To find zero, a robot's wrist uses a sprung pin in a screw-in cartridge that drops into a notch on the turning flange's rim. Please design what holds the cartridge.

Datum: the flat side of the wrist housing, 130 mm from the flange's axis, at the level of the housing's lower edge and in line with that axis. The housing offers two M6 threads, 18 and 65 mm above the datum, both 8 mm to one side, in the middle of a flat only 16 mm wide. The cartridge's axis is 53 mm below it and points at the flange's axis. Its M14 × 1.5 thread ends at a shoulder, which must sit 138 mm from that axis.

From 70 mm below the datum another part fills the space. A technician may pull on the probe with 100 N. 400 a year, dusty air.

The cartridge's shoulder has to sit 8 mm outside the housing's flat side. An 8 mm plate screwed flat to that side puts it there with no bend or spacer, so the thickness follows from the position.

I cut the plate from S235 by laser, 36 × 144 mm with 8 mm corners, tap it M14 and zinc-plate it. It reaches 66 mm below the datum. That leaves 6 mm of metal under the thread and 4 mm of air above the part below.

The two 6.6 mm holes sit 8 mm off the cartridge's line, as the housing's threads do, and the plate is offset by 4 mm to cover both. A 100 N pull acts 71 mm from the lower screw. Across that hole the section is 29.4 × 8 mm, so the stress is 7,100 / 314 = 23 MPa, and the pin stays on its notch.

The model, in FreeCAD:

```python
"""A6 gauge holder. z = 0 is the face that lies on the housing's flat side, and y points up; the brief's datum is at y = -180."""

import FreeCAD as App
import Part
from FreeCAD import Vector

CLEAR = {3: 3.4, 4: 4.5, 5: 5.5, 6: 6.6, 8: 9, 10: 11, 12: 13.5, 16: 17.5, 20: 22, 24: 26}

FLANGE_AT = (280, -250)
SWING_MID, TOOL_FLANGE_T = -16, 25
DRUM_D = 260
TOOL_FLANGE_D = 160
CARTRIDGE_M = 14
GAUGE_REACH = 58
A6_NOTCH = 8
A6_HOLDER_SCREW_M = 6
A6_HOLDER_SCREWS = [(-SWING_MID / 2, y) for y in (-115, -162)]
HOLDER_T = GAUGE_REACH - (DRUM_D - TOOL_FLANGE_D) / 2


def disc(d, z0, z1, at):
    return Part.makeCylinder(d / 2, z1 - z0, Vector(at[0], at[1], z0))


def block(w, h, z0, z1, at, r):
    box = Part.makeBox(w, h, z1 - z0, Vector(at[0] - w / 2, at[1] - h / 2, z0))
    upright = [e for e in box.Edges if e.BoundBox.ZLength > (z1 - z0) / 2]
    return box.makeFillet(r, upright)


A6_HOLDER_THREAD = (0, FLANGE_AT[1] + TOOL_FLANGE_T - A6_NOTCH)

holder = block(36, 144, 0, HOLDER_T, (4, -174), r=8)
for at in A6_HOLDER_SCREWS:
    holder = holder.cut(disc(CLEAR[A6_HOLDER_SCREW_M], 0, HOLDER_T, at))
holder = holder.cut(disc(CARTRIDGE_M, 0, HOLDER_T, A6_HOLDER_THREAD))

result = holder
Part.show(result)
```
